- Closes the backup power socket on the back of a rack recorder while no backup unit is connected. Installers take it out by hand, often without seeing it. 20,000 a year.
- Datum: centre of the socket's mouth, in the plane of the socket's face, outward positive.
- Socket mouth: 52 x 11.6, corner radius 2. The tips of its pins lie 4 inside the face.
- The recorder's rear skin has a 64 x 19 window round the socket, on the same centre; the skin's outer face is at +2.6.
- It may stand up to 10 mm out of the skin.
- Indoors, 0 to 40 °C, in warm exhaust air. It must stay in when the rack is knocked, and come out without a tool.

The cap has to grip by itself and let go by hand, so a soft part that squeezes into the mouth does it without clips. I choose silicone, which keeps its spring in warm air, and compression mould it.

A hollow rim of 52.3 x 11.9 enters the mouth, 0.15 oversize on each side. Its 1.65 wall can give way inward. It is 3 deep, so it ends 1 mm short of the pins.

The plate is 63.5 x 18.5, which fills the window with 0.25 free all round and hides the gap about the socket. At 3.0 thick it stands 0.4 proud of the skin. A tab, 2.5 x 11 at its root and 7 long, gives two fingers a hold. It tapers 2 degrees to leave the mould, and ends 7.4 outside the skin.

CAD program (OpenSCAD, mm):

```openscad
// Socket cap.

$fn = 96;

D = 325;
T = 1.2;
WALL_Y = D - T;
BACKUP_CUT = [64, 19];
BACKUP_MOUTH = [52, 11.6];
BACKUP_Y = WALL_Y - T - 0.2;
PLATE_T = D - BACKUP_Y + 0.4;
RIM_H = 3;

eps = 0.01;

module rounded_rect(size, r) {
    offset(r = r)
        square([size[0] - 2 * r, size[1] - 2 * r], center = true);
}

module cap() {
    linear_extrude(PLATE_T)
        rounded_rect([BACKUP_CUT[0] - 0.5, BACKUP_CUT[1] - 0.5], 0.8);
}

// pull tab
module tab(size = [2.5, 11], r = 1, h = 7, taper = 2) {
    // the drafted sides run on down into the plate by eps
    translate([0, 0, PLATE_T - eps])
        hull()
            for (x = [-1, 1], y = [-1, 1])
                translate([x * (size[0] / 2 - r), y * (size[1] / 2 - r), 0])
                    cylinder(h = h + eps, r1 = r + eps * tan(taper), r2 = r - h * tan(taper));
}

// rim that grips in the socket's mouth
module rim() {
    translate([0, 0, -RIM_H])
        linear_extrude(RIM_H + eps)
            difference() {
                rounded_rect([BACKUP_MOUTH[0] + 0.3, BACKUP_MOUTH[1] + 0.3], 2);
                rounded_rect([BACKUP_MOUTH[0] - 3, BACKUP_MOUTH[1] - 3], 1);
            }
}

union() {
    cap();
    tab();
    rim();
}
```
